A spring balancer pulls on a robot's lower arm through a rod eye. This part is the pivot between eye and arm.

Requirements, measured outward from the face of the arm's boss:

- The boss has a 30 mm bore, 45 mm deep with a flat floor. An M12 thread continues 30 mm below the floor.
- The rod eye is 30 mm wide and stands between 1 and 31 mm. Its spherical bearing lies in a 47 mm seat, open on the outer side. The bearing has a 30.01 mm bore, is 22 mm wide and is centred at 16 mm. It must be free to slide along the pivot, and must not come off.
- The pull is 5.6 kN at rest and 28 kN at most, square to the pivot. It varies with every stroke while the eye swings.
- The balancer must come off for service. With the arm upright, a jacking screw in its domed end first takes the pull off the pivot.
- Indoors, dust and oil mist. 400 a year.

A 28 kN pull, 16 mm out from the boss, bends the pin with 450 N m. The bearing and bore fix its diameter at 30 mm. With a 13.5 mm hole through it the section modulus is 2,540 mm³, so the stress is 177 MPa, which C45 carries.

The hole takes a long M12 screw, which clamps the pin onto the bore's floor. Once the balancer's jacking screw has taken the pull, this screw comes out and the pin can be withdrawn, which a press fit would make hard. Without the jacking screw, 5.6 kN would jam the pin and snap the eye back as it came free.

The shank is ground to 29.98 mm, a close sliding fit in both bore and bearing. The bearing's ring creeps and slides on it, so the shank is induction hardened first. A 46 mm head begins at 32 mm, 1 mm beyond the eye's face. It could enter the eye's 47 mm seat, so it keeps the eye on by the bearing's inner ring, which meets it after 5 mm. A 1 mm radius under the head eases the corner. The part is turned from bar and blackened.

The model, in CadQuery:

```python
"""Crank pin."""

import cadquery as cq

PIN_D = 30
CRANK_SEAT = 45
EDGE = 1

bore_r = 6.75
pin_r = PIN_D / 2 - 0.01
head_r = 23

# half section as (radius, z), with a chamfer on each square outer corner
result = (
    cq.Workplane("XZ")
    .moveTo(bore_r + EDGE, -CRANK_SEAT)
    .lineTo(pin_r - EDGE, -CRANK_SEAT)
    .lineTo(pin_r, -CRANK_SEAT + EDGE)
    .lineTo(pin_r, 32 - 1)
    .tangentArcPoint((pin_r + 1, 32), relative=False)
    .lineTo(head_r - EDGE, 32)
    .lineTo(head_r, 32 + EDGE)
    .lineTo(head_r, 39 - EDGE)
    .lineTo(head_r - EDGE, 39)
    .lineTo(bore_r + EDGE, 39)
    .lineTo(bore_r, 39 - EDGE)
    .lineTo(bore_r, -CRANK_SEAT + EDGE)
    .close()
    .revolve(360, (0, 0, 0), (0, 1, 0))
)
```
